- Ties a clamp on a mains plug's neck to a steel panel, so that a 30 N tug on the cord does not unplug it.
- Panel: 0.8 mm thick, with a 4.6 mm hole. Six vents round the hole leave a land 0.8 mm wide at its edge. The strap goes in by hand from the front, for good, and must still turn. 20 mm is free behind.
- Clamp: slides on the strap through a channel 5.9 × 1.4 mm, 11 mm long. Its pawl, 3 mm wide, dips 0.5 mm below the strap's surface, and must hold anywhere up to 60 mm from the panel.
- A fixed handle bar stands 2.9 mm beside the hole's centre, 21.5 to 27.5 mm in front of the panel. The strap rests clear of it when unused and may bend past it in use.
- Room: 90 mm in front of the panel.
- Warm air, flame class V-0; 50,000 a year.

The strap must bend, snap and carry teeth, which one moulding in PA6 V0 can do. It is 5.5 × 1.2 mm and 66 mm long, and leans 9° so that it rests away from the handle bar.

There are 28 teeth on a 2 mm pitch, 0.55 mm deep, with their steep sides toward the panel. They lie between two plain rails, which run in the clamp's channel. Across a tooth 4.6 mm² is left, so 30 N gives 6.5 MPa.

The anchor is an arrow head with two wings. They fold in through the hole and spread to 6.2 mm behind it, while a 6.5 mm collar stays in front. With 0.2 mm of play it can turn. Its stem, 1.4 × 2.2 mm, is the smallest section: 30 / 3.1 = 10 MPa. Whether the slender wings hold has to be tested.

CAD program (FreeCAD, mm):

```python
"""Retainer strap. Straight, as it is moulded; in use it may bend past the handle bar."""

import FreeCAD as App
import Part
from FreeCAD import Vector

T = 0.8
PLAY = 0.2
ANCHOR_T = 2.2
ANCHOR_COLLAR = 6.5
STRAP_L, STRAP_W, STRAP_T, STRAP_ROOT, STRAP_LEAN = 66, 5.5, 1.2, -5, 9  # it leans away from the handle
RATCHET_FIRST, RATCHET_PITCH, RATCHET_COUNT, RATCHET_W, RATCHET_DEPTH = 6.5, 2, 28, 3.6, 0.55  # along the strap

collar, seat, stem, wing, barb, fork = ANCHOR_COLLAR / 2, 2, 0.7, 0.8, 3.1, 9  # half widths of the arrow head, but the full thickness of a wing, and where the wings part
root = STRAP_T / 2 - RATCHET_DEPTH

strap = Part.makeBox(STRAP_W, STRAP_L + 2, STRAP_T, Vector(-STRAP_W / 2, -STRAP_L, -STRAP_T / 2))
corners = [e for e in strap.Edges if abs(e.tangentAt(e.FirstParameter).z) > 0.99]
strap = strap.makeFillet(2, corners)

# teeth between two rails; steep flanks face the panel
teeth = []
for i in range(RATCHET_COUNT):
    y = -(RATCHET_FIRST + i * RATCHET_PITCH + 0.05)
    profile = [(y, STRAP_T / 2), (y + 1.3, STRAP_T / 2), (y + 0.3, root), (y, root)]
    points = [Vector(-RATCHET_W / 2, py, pz) for py, pz in profile]
    tooth = Part.Face(Part.makePolygon(points + points[:1]))
    teeth.append(tooth.extrude(Vector(RATCHET_W, 0, 0)))

strap = strap.cut(Part.makeCompound(teeth))
strap = strap.rotated(Vector(0, 0, 0), Vector(1, 0, 0), STRAP_LEAN).translated(Vector(0, STRAP_ROOT, 0))

# the wings spring out behind the panel and prop themselves on it
half = [
    (STRAP_W / 2, STRAP_ROOT), (collar, -1.2), (collar, 0), (seat, 0), (stem, T + PLAY), (stem, fork), (1, fork),
    (barb - wing, T + PLAY), (barb, T + PLAY), (1 + wing, fork), (stem, fork + 2),
]
outline = half + [(-x, y) for x, y in reversed(half)]
points = [Vector(x, y, -ANCHOR_T / 2) for x, y in outline]
anchor = Part.Face(Part.makePolygon(points + points[:1])).extrude(Vector(0, 0, ANCHOR_T))

result = strap.fuse(anchor).removeSplitter()
Part.show(result)
```
